- Passes air through a controller's case wall to a hose plug that people fit and remove by hand.
- Datum: the plug's shoulder, along its axis. The plug has a 7.2 mm pilot ring to 4.35 mm; two ears, 9.4 mm across and 2.2 mm wide, from 1.85 to 4.35 mm; and a 6.1 mm spigot 11 mm long. Its O-ring, 1.5 mm cord, sits at 8 mm on a 4.05 mm groove.
- Wall: 2.4 mm thick, from 1.8 to 4.2 mm, split level with the axis into two shells. Its opening is a 10 mm hole crossed by a 13.4 x 4.8 mm rectangle, long side level.
- Inside: a tube of 3 mm bore. The next fitting begins 22 mm from the datum.
- Loads: 120 kPa of pressure and 80 kPa of vacuum by turns, a 20 N pull on the plug, and the twist of locking it.
- Indoors. 20,000 a year.

Two 14.4 mm flanges straddle the wall, 3 mm apart, so the closing shells trap the socket without a nut. Between them stand two posts that fill the opening's rectangle, 13.2 x 4.6 mm overall, and stop the socket from turning.

The outer flange is 1.6 mm thick and has a slot for the plug's ears. Behind it the ears turn 70° from one post to the other, so the posts are also the bayonet's stops. Pull and air thrust together put 24 N on the ears.

A cone leads the O-ring into a 6.4 mm bore, which squeezes the 1.5 mm cord to 1.18 mm, or 22%. It seals both ways; vacuum only draws the plug's shoulder onto the outer flange, with 2.6 N. Beyond it a barb with a 4.1 mm ridge takes the tube, and the socket ends at 19.5 mm.

I mould it in acetal, which is tough and keeps its size. The mould parts through the axis. The bore only narrows inward, so one core pin forms it with the slot.

The model, in CadQuery:

```python
"""Air socket. Its two flanges straddle the case wall, where the shells meet; the plug's ears turn between them until they meet the two posts."""

import cadquery as cq


class AirLine:
    def __init__(self, outside, bore, shank, ridge, passage, grip):
        self.outside = outside
        self.bore = bore
        self.shank = shank  # the barb that fits it
        self.ridge = ridge
        self.passage = passage
        self.grip = grip


INNER = AirLine(5, 3, 3.6, 4.1, 2, 5)  # 3 mm air line
SPIGOT_L = 11
PILOT_RING_D = 7.2
EAR_SPAN = 9.4
EAR_W = 2.2
EAR_PLAY = 0.25
EAR_IN = 55
SEAL_BORE = 6.4
WALL = 2.4
PLAY = 0.2
PORT_D, PORT_FLANGE_D, PORT_FLANGE, PORT_L = 9.6, 14.4, 1.6, 14.5
PORT_POST_SPAN = 13.2
PORT_POST_H = 4.6
PORT_INNER = PORT_FLANGE + WALL + 3 * PLAY


def turned(outline):
    """A round body about x from its outline (x, diameter)."""
    return cq.Workplane("XY").polyline([(x, d / 2) for x, d in outline]).close().revolve(360, (0, 0, 0), (1, 0, 0))


def rod(d, start, end):
    return turned([(start, 0), (end, 0), (end, d), (start, d)])


def barb(line):
    """A solid hose barb along +x."""
    return turned([(0, 0), (line.grip, 0), (line.grip, line.shank - 0.2), (line.grip / 2, line.ridge), (line.grip / 2, line.shank), (0, line.shank)])


def port_bore(start, end):
    """A wide mouth with the way in for the plug's ears, a cone that leads the O-ring in, and the bore that it seals in."""
    mouth, depth = PILOT_RING_D + 0.3, SPIGOT_L + 1.5
    bore = turned([(start, 0), (end, 0), (end, INNER.passage), (PORT_L + INNER.grip, INNER.passage), (depth, INNER.passage + 0.2), (depth, SEAL_BORE),
                   (PORT_INNER + PORT_FLANGE, SEAL_BORE), (PORT_INNER, mouth), (0, mouth + 0.1), (start, mouth + 0.1)])
    ears = (
        cq.Workplane("YZ")
        .workplane(offset=start)
        .rect(EAR_SPAN + 2 * EAR_PLAY, EAR_W + 2 * EAR_PLAY)
        .extrude(PORT_FLANGE - start)
        .edges("|X")
        .fillet(0.5)
        .rotate((0, 0, 0), (1, 0, 0), EAR_IN)
    )
    return bore.union(ears)


def port_posts(length):
    """Square, in notches of both shells, so that the socket can't turn in the wall."""
    return cq.Workplane("YZ").rect(PORT_POST_SPAN, PORT_POST_H).extrude(length)


flange = turned([(0, 0), (PORT_FLANGE, 0), (PORT_FLANGE, PILOT_RING_D), (PORT_FLANGE - 0.1, PORT_FLANGE_D), (0.1, PORT_FLANGE_D), (0, PILOT_RING_D)])
socket = (
    port_posts(PORT_INNER + PORT_FLANGE / 2)
    .union(flange)
    .union(flange.translate((PORT_INNER, 0, 0)))
    .union(rod(PORT_D, PORT_INNER + PORT_FLANGE / 2, PORT_L))
    .union(barb(INNER).translate((PORT_L, 0, 0)))
    .cut(port_bore(-1, 2 * PORT_L))
)

result = socket
```
